The inner face of our cabinet door is a flat 1 mm steel sheet that presses on foam seals. Left alone it bows and the seals leak. Design a stiffener for its hidden side; two go on each door, 1,600 a year.

It runs level across the sheet. The sheet is screwed down 238 mm either side of the middle, onto lips whose inner edges are 455 mm apart, and the stiffener has to lie between them. Foam pushes on the sheet with up to 270 N, spread across the width. With the seals relaxed, suction can pull the other way with about 240 N. Hold the bow under 0.5 mm. The nearest electrical unit starts 34 mm below the stiffener's centre line. Dry, inside the door.

Depth does the work here, so the rib is a hat section: 21 mm high and 60 mm wide over its feet, in 1 mm DC01 steel. It is 450 mm long, which leaves 2.5 mm to the lip at each end.

Its second moment is about 7,300 mm⁴, while a 60 mm strip of the bare sheet has 5. Under 270 N spread over a 476 mm span, the bow is 5FL³ / 384EI = 0.25 mm, half of what's allowed. Suction is the smaller load, and the section is just as stiff that way.

Two flat feet give room for spot welds to the sheet, with no screw heads on the sealing face. The lower foot ends 30 mm from the centre line, 4 mm clear of the electrical unit. The rib is laser cut and bent four times at 1 mm inside radius, then powder-coated with the sheet.

CAD program (FreeCAD, mm):

```python
"""Liner rib. Keeps the liner, the door's inner sheet, flat against the seals and the suction.
Drawn lying down: the sheet's hidden face is z = 0, and Y runs up the door"""

import FreeCAD as App
import Part
from FreeCAD import Vector

liner_t = 1
rib_l = 450
rib_w = 30
rib_h = 20
rib_foot = 15


half = [
    (rib_w / 2, rib_h),
    (rib_w / 2, 0),
    (rib_w / 2 + rib_foot, 0),
    (rib_w / 2 + rib_foot, liner_t),
    (rib_w / 2 + liner_t, liner_t),
    (rib_w / 2 + liner_t, rib_h + liner_t),
]
outline = half + [(-y, z) for y, z in half[::-1]]
points = [Vector(-rib_l / 2, y, z) for y, z in outline]
rib = Part.Face(Part.makePolygon(points + points[:1])).extrude(Vector(rib_l, 0, 0))


def bend_edges(body, heights):
    """The edges along the rib at its bends, at the given heights."""
    return [
        e
        for e in body.Edges
        if abs(e.Length - rib_l) < 0.01
        and abs(e.CenterOfMass.y) < rib_w / 2 + rib_foot / 2
        and any(abs(e.CenterOfMass.z - z) < 0.01 for z in heights)
    ]


# Outside of the bends, then inside
rib = rib.makeFillet(2 * liner_t, bend_edges(rib, (0, rib_h + liner_t)))
rib = rib.makeFillet(liner_t, bend_edges(rib, (liner_t, rib_h)))

result = rib
Part.show(result)
```
